In a five-wafer cabinet lock, this wafer answers the shallowest of three key cuts; one per lock makes 100,000 a year. Sizes count from the plug's axis, with the key's cut edge on the plus side. The key is 1.9 mm thick; its back lies at −3.5 and this cut at +3.1, the other cuts at 2.4 and 1.7, and it leans 0.1 mm toward its back. The plug is 12.8 mm across in a 13 mm bore, its slot at least 5.8 wide and 1.37 high. A 1.9 mm spring, 3.9 mm to one side, stands on a wall at +2.6 and pushes toward minus with about 0.9 N at 3.9 mm length. Without the key the wafer must drop up to 1.8 mm into a groove of the housing. A lug 0.4 mm high on the slot's other edge, at −5, should keep it in the loose plug.

With the right key the wafer has to vanish inside the plug, so its ends are arcs of 12.75 mm diameter, centred 0.1 mm to the plus side to make up for the key's lean. A key one step wrong shifts it 0.7 mm; less the 0.25 mm of play in the bore, 0.45 still blocks the turn.

The window is 6.8 × 2.2 mm with its bearing edge at +3.1. Its length passes the key's 6.6 mm at this cut. The body is 5.6 wide, which leaves at least 1.2 mm beside the window.

A tab reaches 4.6 mm to the side, and its face at −1.3 takes the spring. In the opposite edge a step 0.5 mm deep begins at −3. It meets the lug after 2 mm, just beyond the working drop.

Brass slides well on the nickel-plated key and in zinc. The wafer is 1.21 mm thick: window pierced, then blanked.

The model, in CadQuery:

```python
"""Wafer A. Its spring presses the window's edge on the key's cut."""

import cadquery as cq

PLUG_D = 12.8
CODE, CODE_TOP, CODE_STEP = (2, 3, 1, 3, 2), 3.1, 0.7
WAFER_T = 1.21
WAFER_W = 5.6
WAFER_D, KEY_LEAN = 12.75, 0.1  # the springs lean the key on the keyway's back, which centres the wafers
WINDOW_L = 6.8
WINDOW_W = 2.2
TAB_X = -1.3
TAB_W = 1.5
TAB_Y = 4.6
STEP_X = -3
STEP_DEPTH = 0.5
CUTS = {depth: CODE_TOP - (depth - 1) * CODE_STEP for depth in CODE}
depth = 1

blank = (
    cq.Workplane("XY")
    .center(KEY_LEAN, 0)
    .circle(WAFER_D / 2)
    .extrude(WAFER_T / 2, both=True)
    .intersect(cq.Workplane("XY").box(PLUG_D + 1, WAFER_W, WAFER_T))
)
tab = (
    cq.Workplane("XY")
    .center(TAB_X - TAB_W / 2, TAB_Y / 2)
    .box(TAB_W, TAB_Y, WAFER_T)
    .edges("|Z and >Y")
    .fillet(0.3)
)
step = (
    cq.Workplane("XY")
    .center(STEP_X - WAFER_D / 2, STEP_DEPTH - WAFER_W)
    .box(WAFER_D, WAFER_W, WAFER_T)
)
window = (
    cq.Workplane("XY")
    .center(CUTS[depth] - WINDOW_L / 2, 0)
    .box(WINDOW_L, WINDOW_W, WAFER_T)
)

result = blank.union(tab).cut(step).cut(window)
```
